When a child forces a toy robot's arm, this part must slip and save the gears. Heights are from the face of the driving gear, upward to the arm.

- The acetal gear has 12 face teeth, 0.7 mm high, with 25° flanks, at radii from 7.8 to 9.6 mm.
- The arm's shaft is 9.5 mm thick, with six splines 2.2 mm wide out to radius 6.8. The one on +X is 3 mm wide.
- A spring, 17 mm across, presses down with 18 N at a length of 12.2 mm, from a flange at 15.4.
- It passes 0.07 N m, and slips at about 0.17 N m.
- Up to 2.9 it stands in a 20.8 mm hole.
- With the arm hanging it must press a switch on the -Y side. The plunger, at heights 4.3 to 6.8, is free at radius 10.1, trips at 10.9 and bottoms at 12.2.
- Greased. 200,000 a year.

The spring's length fixes where its seat lies: 15.4 - 12.2 = 3.2 mm above the gear. That leaves a web of 2.4 mm over the teeth, and a cup above it to centre the spring.

I mould it in nylon, which wears well against an acetal gear. The lower face repeats the gear's 12 teeth, turned by half a pitch. Six slots slide on the splines with 0.1 mm to spare on each side. One slot is wider, so the disc goes on one way only.

That matters for the lobe. It stands a quarter turn from the wide slot and reaches a radius of 11.7 mm, 0.8 past the switch's trip point and 0.5 short of its end. The rest of the disc is 20 mm across, which just clears the free plunger and the 20.8 mm hole. The lobe is 3 mm thick and sits at the cup's rim, above that hole.

CAD program (CadQuery, mm):

```python
"""Clutch disc. It slides on the splines of the hub, which is the arm's shaft. The lobe on its rim presses the home switch while the arm hangs.
The gear's face, from which heights are counted, is at z = 8.3 here; +Z points to the arm."""

import math
import cadquery as cq

RIB_DRAFT = 0.6
PLAY = 0.2  # on the diameter of a pivot
CLOSE_PLAY = 0.1
OUTPUT_W = 4.3
OUTPUT_FACE = 4
CLUTCH_D, CLUTCH_TEETH, CLUTCH_RISE, CLUTCH_FLANK, CLUTCH_WEB, CLUTCH_L = 20, 12, 0.8, 25, 2.4, 5.7
CLUTCH_W = OUTPUT_W + OUTPUT_FACE + CLUTCH_RISE
SHAFT_D, SPLINES, SPLINE_W, SPLINE_R = 9, 6, 2.2, 6.8
KEY_SPLINE_W = 3
CLUTCH_SPRING_D = 17
CAM_R = 11.7


def slope(degrees):
    return math.tan(math.radians(degrees))


def rib(u0, u1, v0, v1, tip, root):
    """A rib with these sizes at its tip, thicker toward its root."""
    length = root - tip
    grow = 2 * length * slope(RIB_DRAFT)
    return (
        cq.Workplane(cq.Plane((0, 0, root), (1, 0, 0), (0, 0, -1)))
        .center((u0 + u1) / 2, -(v0 + v1) / 2)
        .rect(u1 - u0 + grow, v1 - v0 + grow)
        .extrude(length, taper=RIB_DRAFT)
    )


def peg(d, tip, root):
    """A round post, or the hole that one leaves, d across at its tip and wider toward its root."""
    length = root - tip
    return cq.Workplane(obj=cq.Solid.makeCone(d / 2, d / 2 + length * slope(RIB_DRAFT), length, cq.Vector(0, 0, tip)))


def bore(d, mouth, end, lead=0.3):
    """A hole, open upward, with a lead-in at its mouth. It has its size at its end."""
    r = d / 2 + (mouth - end) * slope(RIB_DRAFT)
    return (
        cq.Workplane("XZ")
        .polyline([(0, mouth + 1), (r + lead, mouth + 1), (r + lead, mouth), (r, mouth - lead), (d / 2, end), (0, end)])
        .close()
        .revolve(360, (0, 0, 0), (0, 1, 0))
    )


def clutch_teeth(z, way, turn=0.0):
    """A ring of face teeth with shallow flanks, standing on z."""
    high, sections = CLUTCH_RISE - 0.1, []
    radii = (CLUTCH_D / 2 - 2.2, CLUTCH_D / 2 - 0.4)
    for r in radii:
        run = r / (sum(radii) / 2) / slope(CLUTCH_FLANK)
        half = (r * math.pi / CLUTCH_TEETH + CLUTCH_RISE * run) / 2 - 0.08
        points = [(r, -half, z), (r, half, z), (r, half - high * run, z + way * high), (r, high * run - half, z + way * high)]
        sections.append(cq.Wire.makePolygon([cq.Vector(*p) for p in points], close=True))
    tooth = cq.Workplane(obj=cq.Solid.makeLoft(sections, True))
    return [tooth.rotate((0, 0, 0), (0, 0, 1), turn + 360 * k / CLUTCH_TEETH) for k in range(CLUTCH_TEETH)]


def splined(tip, root, play=0.0):
    """The splines of the hub, or with play the slots in which they slide. The first is the wide one."""
    halves = [(SPLINE_W if k else KEY_SPLINE_W) / 2 + play for k in range(SPLINES)]
    return [
        rib(SHAFT_D / 2 - 1, SPLINE_R + play, -half, half, tip, root).rotate((0, 0, 0), (0, 0, 1), 360 * k / SPLINES)
        for k, half in enumerate(halves)
    ]


r = CLUTCH_D / 2
disc = cq.Workplane(obj=cq.Solid.makeCone(r - 0.06, r, CLUTCH_L, cq.Vector(0, 0, CLUTCH_W)))
lobe = cq.Workplane("XY", origin=(0, 0, CLUTCH_W + CLUTCH_L)).center(0, 6 - CAM_R).circle(6).extrude(-3)
disc = disc.union(lobe).cut(peg(CLUTCH_SPRING_D + 0.4, CLUTCH_W + CLUTCH_WEB, 30))
for tooth in clutch_teeth(CLUTCH_W, -1, 180 / CLUTCH_TEETH):
    disc = disc.union(tooth)
disc = disc.cut(bore(SHAFT_D + 0.4 + PLAY, CLUTCH_W + CLUTCH_WEB, CLUTCH_W - 1))
for slot in splined(CLUTCH_W - 0.3, CLUTCH_W + CLUTCH_WEB + 1, CLOSE_PLAY):
    disc = disc.cut(slot)

result = disc
```
